One shell serves as leg and arm of a small robot: four each, 1,200 a year. Datum: joint axis along y, mid-depth; hip or wrist toward +z; mm.

Inside sits a 22.8×12.2 servo, shaft rearward on the axis, ears' front faces y 4.75, far screw z 19.2. In a leg its flat lead and 14×7.9×2.6 plug pass out through the hip end.

A fork holds the shell: inner faces y −13.4 and 17.15, a 4.7 hole through the 3.6 front cheek, a groove 1.6 deep in that cheek's inner face to lead a peg from its edge to the hole, a thickening behind from y 13.95. The shell enters 1.4 too far rearward, then moves forward. A sole lies 13.2 below the axis; swing ±70°.

At the hip, a cross horn drives the leg: hub 7.2, arms 3.8 wide, 1.6 thick, spans 16 (x) and 12.4 (y), upper faces z 28.6, below a servo collar at z 31.4. An arm takes a hand with a 7.2 stem there.

Loads: 25 N down; 20 N rearward, 47.8 from the axis.

The servo sets the section: a 12.7 mm pocket with 1.85 mm side walls makes 16.4 mm, and the depth is 26 mm. The open end stops 9.8 mm past the axis, so its corners swing 12.8 mm and clear the sole.

It is PLA, printed on its closed end, so the pocket, slots and arched windows need no supports. The front peg needs one: it juts out level, 29 mm above the bed.

The end wall is 4.4 mm thick. Its crossed slots are 0.04 mm narrower than the horn's arms, which press in and drive the leg through the slot walls. The same centre hole takes a hand's stem. Beside it a 12.7 × 5.4 mm opening passes the plug aslant.

Side windows, 15.6 mm wide, let the horn in. An 8 mm round window lets a screwdriver reach the far ear's screw.

The front peg, 4.3 mm across and 3.2 long, carries 20 × 47.8 / 32 = 30 N at 7 MPa. The rear face is relieved by 0.7 mm; without that it would hit the fork's thickening on the way in.

The model, in CadQuery:

```python
"""Limb sleeve."""

import cadquery as cq

SERVO_L = 22.8
SERVO_W = 12.2
SERVO_UP = 6.8  # case top
SERVO_DOWN = 15.9  # case bottom
SERVO_NOSE = 6.1  # output axis to the short end
SERVO_MID = SERVO_NOSE - SERVO_L / 2
SERVO_PLAY = 0.25  # each side, in its pocket
EAR_T = 2.4
EAR_PITCH = 27.8
EAR_FAR = SERVO_MID - EAR_PITCH / 2
COLLAR_TOP = 10.8
GEAR_COVER_D = 5.6
GEAR_COVER_X = -6.6
LEAD_Z = -11.9
HORN_SEAT = COLLAR_TOP + 0.5
HORN_H = 3.9
HORN_T = 1.6
HUB_D = 7.2
CROSS_W = 3.8
CROSS_Y = 6.2
CROSS_GRIP, CROSS_LEAD_IN = 0.04, 0.3  # its slot is this much narrower than its arms
HORN_PLAY = 0.2  # each side, in its pocket
PILOT_20 = 1.6
SLEEVE_W = 16.4
SLEEVE_D = 26
SLEEVE_L = 31.2  # axis to the closed end
SLEEVE_OPEN = 9.8  # axis to the open end
SLEEVE_R = 1.5
SLEEVE_FRONT = 1.6
SLEEVE_END = 4.4
CEILING = SLEEVE_L - SLEEVE_END
POCKET_FRONT = SLEEVE_FRONT - SLEEVE_D / 2
EAR_Y = POCKET_FRONT + SERVO_PLAY + SERVO_DOWN
HIP_GAP = 0.2  # the end wall lies between horn and collar: it hangs on the horn, and bears on the collar under a load
CROSS_SEAT = SLEEVE_L + HIP_GAP - (HORN_SEAT - COLLAR_TOP) - (HORN_H - HORN_T)
PORT_D = 8  # round window, in line with the ear screw
WINDOW_W = 15.6
WINDOW_Y = -2.8
WINDOW_STRAIGHT = 5
WINDOW_ARCH = 11.5
PEG_D = 4.3
PEG_L = 3.2
LEAD_GROOVE_W, LEAD_GROOVE_DEPTH = 4.2, 0.95
LEAD_GAP_W = 5.4  # opening in the end wall, as wide as the pocket: the ankle lead swings in it, and its plug passes aslant
REAR_RELIEF = 0.7  # lets the sleeve slide back in its fork
WRIST_SEAT = 0.45  # the wrist's cone sits in this chamfer of the sleeve
ARM_LEAD_Y = EAR_Y + LEAD_Z


def across(y):
    """The plane at that y, with x to the right and z up; its normal points to the front."""
    return cq.Workplane("XZ", origin=(0, y, 0))


pocket_w = SERVO_W + 2 * SERVO_PLAY
case_end = SERVO_L - SERVO_NOSE + SERVO_PLAY
sleeve = (
    cq.Workplane("XY", origin=(0, 0, -SLEEVE_OPEN))
    .rect(SLEEVE_W, SLEEVE_D)
    .extrude(SLEEVE_OPEN + SLEEVE_L)
    .edges("|Z")
    .fillet(SLEEVE_R)
    .faces(">Z")
    .edges()
    .chamfer(0.8)
)

# servo pocket, open to the rear up to the gear cover; the far ear lies on the step
ear, case_top = EAR_Y + EAR_T, EAR_Y + SERVO_UP + SERVO_PLAY
cover_end = GEAR_COVER_D / 2 - GEAR_COVER_X + 0.6
pocket = (
    cq.Workplane("YZ")
    .polyline([
        (POCKET_FRONT - 0.5, -SLEEVE_OPEN), (SLEEVE_D / 2, -SLEEVE_OPEN), (SLEEVE_D / 2, cover_end), (case_top + 0.4, cover_end), (case_top, cover_end + 0.6),
        (case_top, case_end), (ear + 0.4, case_end), (ear, case_end + 0.4), (ear, CEILING), (POCKET_FRONT, CEILING), (POCKET_FRONT, 1 - SLEEVE_OPEN),
    ])
    .close()
    .extrude(pocket_w / 2, both=True)
)
sleeve = sleeve.cut(pocket)

rear = SLEEVE_D / 2
relief = (
    cq.Workplane("YZ")
    .polyline([(rear - REAR_RELIEF, -SLEEVE_OPEN), (rear, -SLEEVE_OPEN), (rear, cover_end + REAR_RELIEF), (rear - REAR_RELIEF, cover_end)])
    .close()
    .extrude(SLEEVE_W / 2, both=True)
)
sleeve = sleeve.cut(relief)

# grooves for the lead
grooves = (
    cq.Workplane("XY", origin=(0, ARM_LEAD_Y, -SLEEVE_OPEN))
    .rect(pocket_w + 2 * LEAD_GROOVE_DEPTH, LEAD_GROOVE_W)
    .extrude(SLEEVE_OPEN + CEILING)
)
sleeve = sleeve.cut(grooves)

# side windows
windows = (
    cq.Workplane("YZ", origin=(0, WINDOW_Y, CEILING - WINDOW_STRAIGHT))
    .moveTo(-WINDOW_W / 2, WINDOW_STRAIGHT)
    .lineTo(-WINDOW_W / 2, 0)
    .ellipseArc(WINDOW_W / 2, WINDOW_ARCH, 180, 360)
    .lineTo(WINDOW_W / 2, WINDOW_STRAIGHT)
    .close()
    .extrude(SLEEVE_W / 2, both=True)
)
sleeve = sleeve.cut(windows)

port = across(-SLEEVE_D / 2).center(0, -EAR_FAR).circle(PORT_D / 2).extrude(-SLEEVE_FRONT)
pilot = across(SLEEVE_D / 2).center(0, -EAR_FAR).circle(PILOT_20 / 2).extrude(SLEEVE_D / 2)
sleeve = sleeve.cut(port).cut(pilot)

# slots for a cross horn, with a lead-in; the long one notches the side walls
slot, e = (CROSS_W - CROSS_GRIP) / 2, CROSS_LEAD_IN
section = [(slot + e, CEILING), (slot, CEILING + e), (slot, CROSS_SEAT), (-slot, CROSS_SEAT), (-slot, CEILING + e), (-slot - e, CEILING)]
for plane, reach in (("YZ", SLEEVE_W / 2), ("XZ", CROSS_Y + 2 * HORN_PLAY)):
    sleeve = sleeve.cut(cq.Workplane(plane).polyline(section).close().extrude(reach, both=True))

# hub or claw stem; ankle lead
hub = cq.Workplane("XY", origin=(0, 0, CEILING)).circle(HUB_D / 2 + HORN_PLAY).extrude(SLEEVE_END)
lead_gap = (
    cq.Workplane("XY", origin=(0, POCKET_FRONT, CEILING))
    .box(pocket_w, LEAD_GAP_W, SLEEVE_END, centered=(True, False, False))
    .edges("|Z")
    .fillet(0.6)
)
sleeve = sleeve.cut(hub).cut(lead_gap)
mouths = [edge for mouth in sleeve.faces(">Z").val().innerWires() for edge in mouth.Edges()]
sleeve = sleeve.newObject(mouths).chamfer(WRIST_SEAT)

peg = across(-SLEEVE_D / 2).circle(PEG_D / 2).extrude(PEG_L).faces("<Y").edges().chamfer(0.3)
sleeve = sleeve.union(peg)

result = sleeve
```
